Background: a 0.47 kg cordless lamp head screws onto camera stands and also clings to steel. This part closes its underside. Heights run up from the outer face, radii from the head's axis.

- The housing above has an opening with a seat 2 mm deep. Three hollow bosses, 6.8 mm across, come down to 10.5 mm at a radius of 16 mm.
- Three 2.9 mm screws with 7 mm washers go up through these bosses. They must not stand out below.
- A circuit board rests at 10.5 mm.
- A brass 1/4-20 insert, 8 mm long, lies on the axis. Stands differ, and no screw may reach the board.
- Three magnets, 12 x 4 mm, must touch the steel.
- A 1 mm rubber keypad stands inside the front wall, its back 25.8 mm from the axis; its lower edge needs support.
- Carried level on a stand, the head pulls on the insert with about 46 N.
- Make 30,000 a year.

Everything that meets the outside has to end flush with one flat face, so this is a single PC-ABS moulding, in a flame-retardant grade because the charger lies above it. The plate is 2 mm thick and fills the seat, with 0.1 mm round most of its edge. The rear flat stands back 0.6 mm, as room for the gate's stub.

Three posts 11 mm across rise to 10.5 mm and meet the housing's bosses. The screw heads and washers sit 8 mm up inside them, which leaves 2.5 mm of plastic under clamp.

The insert is melted into a central boss 14 mm across. Its hole is closed at 8.5 mm by a 1.5 mm roof, which keeps a long stand screw off the board. Ribs tie this boss to the posts and so lead the 46 N pull to the screws.

The magnets are glued into pockets open at the outer face, so they touch the steel directly. A low rib behind the keypad holds its edge to the wall.

The model, in FreeCAD:

```python
"""Floor. Closes the base and carries the tripod insert, the magnets and the board"""

import FreeCAD as App
import Part
from FreeCAD import Vector
from math import cos, radians, sin, sqrt, tan

DRAFT = 0.6
SLOPE = tan(radians(DRAFT))
BOSS_SLOPE = tan(radians(1))
THIRDS = (0, 120, 240)
glue_play = 0.2
base_face = 23
base_corner = 32.5
base_wall = 2
fascia_x = 29
fascia_w = 31
port_r = 16
screw_hole = 3.2
floor_t = 2
floor_seat = 0.6
board_z = 10.5
floor_rear = base_wall - base_corner  # the floor's rear flat stands back by the seat's width, as room for its gate's stub
post_d = 11
screw_seat = 8
screw_washer = (3.2, 7, 0.5)
magnet_d, magnet_h, magnet_r, insert_d, insert_len = 12, 4, 13, 8, 8
pad_x = fascia_x - base_wall - 0.2
pad_t = 1


def trigon(face, corner):
    """The points of a triangle with cut corners, one face toward +x."""
    half = (2 * corner - face) / sqrt(3)
    return [
        (face * cos(radians(a)) - y * sin(radians(a)), face * sin(radians(a)) + y * cos(radians(a)))
        for a in THIRDS
        for y in (-half, half)
    ]


def polar(radius, start):
    """Three places around the axis."""
    return [
        Vector(radius * cos(radians(start + a)), radius * sin(radians(start + a)), 0)
        for a in THIRDS
    ]


def base_outline(inset, z):
    """The rounded outline at height z, drawn in by the draft."""
    points = trigon(base_face - inset, base_corner - inset)
    x, y, side = fascia_x - inset, fascia_w / 2 - 0.4 * inset, fascia_x - base_face
    # the fascia stands out from the face toward +x
    points[1:1] = [(x - side, -y - side), (x, -y), (x, y), (x - side, y + side)]
    points = [Vector(px, py, z) for px, py in points]

    radius = 1.5
    arcs = []
    for i, corner in enumerate(points):
        back = (points[i - 1] - corner).normalize()
        ahead = (points[(i + 1) % len(points)] - corner).normalize()
        middle = (back + ahead).normalize()
        half = back.getAngle(ahead) / 2
        center = corner + middle * (radius / sin(half))
        tangent = radius / tan(half)
        # the draft tightens outer corners and widens inner ones
        outer = back.cross(ahead).z < 0
        scale = (radius - z * SLOPE if outer else radius + z * SLOPE) / radius
        arcs.append([
            center + (p - center) * scale
            for p in (corner + back * tangent, center - middle * radius, corner + ahead * tangent)
        ])

    edges = []
    for i, arc in enumerate(arcs):
        edges.append(Part.Arc(*arc).toShape())
        edges.append(Part.LineSegment(arc[2], arcs[(i + 1) % len(arcs)][0]).toShape())
    return Part.Wire(edges)


def boss(place, radius, height):
    """A drafted round boss on the floor."""
    return Part.makeCone(radius, radius - height * BOSS_SLOPE, height, place + Vector(0, 0, floor_t))


def rib(x, length, width, height):
    """A drafted rib on the floor, centred at x."""
    wires = []
    for z in (0, height):
        dx, dy = length / 2 - z * BOSS_SLOPE, width / 2 - z * BOSS_SLOPE
        corners = [(-dx, -dy), (dx, -dy), (dx, dy), (-dx, dy), (-dx, -dy)]
        wires.append(Part.makePolygon([Vector(x + px, py, floor_t + z) for px, py in corners]))
    return Part.makeLoft(wires, True, True)


def cones(places, bottom_r, top_r, height):
    return [Part.makeCone(bottom_r, top_r, height, place) for place in places]


origin = Vector(0, 0, 0)
up = Vector(0, 0, 1)
ports = polar(port_r, 60)
magnets = polar(magnet_r, 0)

inset = base_wall - floor_seat + 0.1
part = Part.makeLoft([base_outline(inset, 0), base_outline(inset, floor_t)], True, True)
rear = Part.makeBox(10, 100, 100, Vector(floor_rear - 10, -50, -50))
part = part.cut(rear.rotated(Vector(floor_rear, 0, 0), Vector(0, 1, 0), DRAFT))

bosses = [boss(place, post_d / 2, board_z - floor_t) for place in ports]
bosses.append(boss(origin, insert_d / 2 + 3, insert_len + 2 - floor_t))
bosses += [rib(port_r / 2, port_r - 6, 1.6, 5).rotated(origin, up, 60 + a) for a in THIRDS]
# holds the keypad's lower edge to the wall
bosses.append(rib(pad_x - pad_t - 1.6 / 2, 1.6, fascia_w - 5, 5))
bosses += [boss(place, magnet_d / 2 + 1.4, magnet_h + 1.5 - floor_t) for place in magnets]
part = part.multiFuse(bosses).removeSplitter()

magnet_hole_r = (magnet_d + glue_play) / 2
holes = cones(magnets, magnet_hole_r + magnet_h * SLOPE, magnet_hole_r, magnet_h)
holes += cones([origin], insert_d / 2 + 0.04, insert_d / 2 - 0.05, insert_len + 0.5)
holes += cones(ports, screw_washer[1] / 2 + 0.3, screw_washer[1] / 2 + 0.15, screw_seat)
holes += [Part.makeCylinder(screw_hole / 2, board_z, place) for place in ports]
for hole in holes:
    part = part.cut(hole)

result = part.removeSplitter()
Part.show(result)
```
